- Carries a wrist support beside a forearm rail, on either side of it.
- Datum: the rail's axis at the wrist; x along, y up, z toward the limb.
- Rail: 12 mm square, with an M5 thread through it from below and two 3.2 mm holes, 5 deep, at x = ±9 in its underside.
- Below the rail the part passes a slot 8.2 mm wide, which ends at y = -14.5. A plastic cover reaches down to y = -19 and out to z = 22.
- Wrist support: a flat plate against z = 46, with two M4 screws at x = ±8, y = -18. Its strap needs the room above y = -10.
- A therapist changes sides without tools and must not be able to lose the fastener.
- Load: 20 N of limb at z = 82; 106 N for seconds if the drive stalls on the wrist.
- Disinfected daily; 300 a year.

The load has to go down through a narrow slot, under the cover and up again beside the limb. I mill that hook from a 6061 block, 28 mm long, then tumble and anodise it.

The stem is 7.6 mm thick for the 8.2 mm slot. The foot's upper face lies at y = -20, 1 mm under the cover. The upright is 14 mm thick, deep enough for the M4 threads, and stops at y = -11, below the strap. Inner corners have a radius of 5.2 mm.

Two pins stand 4 mm out of the stem's top, alike fore and aft, so the post fits either way round. A thumb screw from below holds it. Its waist runs in a short M5 thread at the foot, which keeps it captive.

In a stall, 106 N x 73 mm bends the 6 mm foot with 46 MPa. The post tips over the far edge of its narrow seat, which then asks 106 N x 85.8 mm / 3.8 mm, about 2.4 kN, of the screw, more than fingers give, so it gapes. The screw still holds the post: on its 3.8 mm waist that is 211 MPa, where cold-drawn free-cutting steel yields at about 375. The waist's 20 mm stretch by 0.02 mm, so the seat opens by about 0.04 mm.

The part in build123d (millimetres):

```python
"""Cuff post. It hangs under the rail, and reaches out below the cover to the limb's side."""

import math
from build123d import *

DOWEL_FIT = 0.02
THUMB = 5
THUMB_HEAD = (20, 4)
THUMB_BORE = 5.3
CAPTIVE_L = 6
RAIL = 12
COVER_LOW = -19
SCREW_Y = 8
SEAT_TOP = 15
LIMB_Z = 82
CUFF_R = 36
CUFF_Y = -26
CUFF_SCREWS = [(x, SCREW_Y) for x in (-8, 8)]
POST_L = 28
POST_STEM = 7.6
POST_T = 14
POST_LOW = -26
POST_PIN, POST_PINS, POST_PIN_OUT = (3, 10), (-9, 9), 4
POST_FACE = LIMB_Z - CUFF_R
POST_TOP = CUFF_Y + SEAT_TOP
PITCH = {2.3: 0.4, 3: 0.5, 4: 0.7, 5: 0.8, 6: 1, 8: 1.25, 10: 1.5, 12: 1.5}
CORE = {2.3: 1.9, 3: 2.5, 4: 3.3, 5: 4.2, 6: 5, 8: 6.8, 10: 8.5}
CARBIDE_POINT = 140
JIG_POINT = 118
UP = (Align.CENTER, Align.CENTER, Align.MIN)
Y = Vector(0, 1, 0)
Z = Vector(0, 0, 1)


def bend(before, corner, after, radius):
    """Where an arc of that radius starts, is half done and ends in a corner."""
    back, on_ = (before - corner).normalized(), (after - corner).normalized()
    half = math.radians(back.get_angle(on_)) / 2
    middle = corner + (back + on_).normalized() * radius * (1 / math.sin(half) - 1)
    return corner + back * radius / math.tan(half), middle, corner + on_ * radius / math.tan(half)


def outline(plane, corners):
    """A closed sketch through corners (x, y) or (x, y, radius)."""
    points = [Vector(c[0], c[1]) for c in corners]
    turns = [bend(points[k - 1], p, points[(k + 1) % len(points)], c[2]) if len(c) > 2 and c[2] else (p, None, p)
             for k, (p, c) in enumerate(zip(points, corners))]
    with BuildSketch(plane) as sketch:
        with BuildLine():
            for (start, middle, end), following in zip(turns, turns[1:] + turns[:1]):
                if middle is not None:
                    ThreePointArc(start, middle, end)
                if (following[0] - end).length > 1e-6:
                    Line(end, following[0])
        make_face()
    return sketch.sketch


def on(place, way):
    return Plane(origin=place, z_dir=way).location


def pins(places, way, d, length, end_d=None, mode=Mode.ADD):
    with Locations(*[on(p, way) for p in places]):
        if end_d is None:
            Cylinder(d / 2, length, align=UP, mode=mode)
        else:
            Cone(d / 2, end_d / 2, length, align=UP, mode=mode)


def holes(places, way, d, depth, lead_in=0.0):
    pins(places, way, d, depth, mode=Mode.SUBTRACT)
    if lead_in:
        pins(places, way, d + 2 * lead_in, lead_in + 0.2, d - 0.4, mode=Mode.SUBTRACT)


def drilled(places, way, d, depth, point=CARBIDE_POINT):
    """Blind holes that end in the drill's point."""
    holes(places, way, d, depth)
    pins([Vector(p) + way * depth for p in places], way, d, d / 2 / math.tan(math.radians(point / 2)), 0, mode=Mode.SUBTRACT)


def tapped(places, way, d, depth, point=CARBIDE_POINT):
    """Blind threads, drilled two pitches deeper."""
    drilled(places, way, CORE[d], depth + 2 * PITCH[d], point)
    holes(places, way, d, depth)


def captive(place, depth):
    """A thumb screw's hole, up from the face that its head bears on."""
    holes([place], Y, THUMB, CAPTIVE_L)
    holes([Vector(place) + Y * CAPTIVE_L], Y, THUMB_BORE, depth - CAPTIVE_L)


stem, under, root, toe = POST_STEM / 2, COVER_LOW - 1, 5.2, -THUMB_HEAD[0] / 2
shape = [(-RAIL / 2, -stem), (-RAIL / 2, stem), (under, stem, root), (under, POST_FACE - POST_T, root), (POST_TOP, POST_FACE - POST_T, 2),
         (POST_TOP, POST_FACE), (POST_LOW, POST_FACE, 1), (POST_LOW, toe), (under, toe), (under, -stem, root)]
with BuildPart() as post:
    extrude(outline(Plane.YZ, shape), POST_L / 2, both=True)
    tapped([(x, CUFF_Y + y, POST_FACE) for x, y in CUFF_SCREWS], -Z, 4, 10.2, JIG_POINT)
    captive((0, POST_LOW, 0), -RAIL / 2 - POST_LOW)
    drilled([(x, -RAIL / 2, 0) for x in POST_PINS], -Y, POST_PIN[0] - DOWEL_FIT, POST_PIN[1] - POST_PIN_OUT + 1)

result = post.part
```
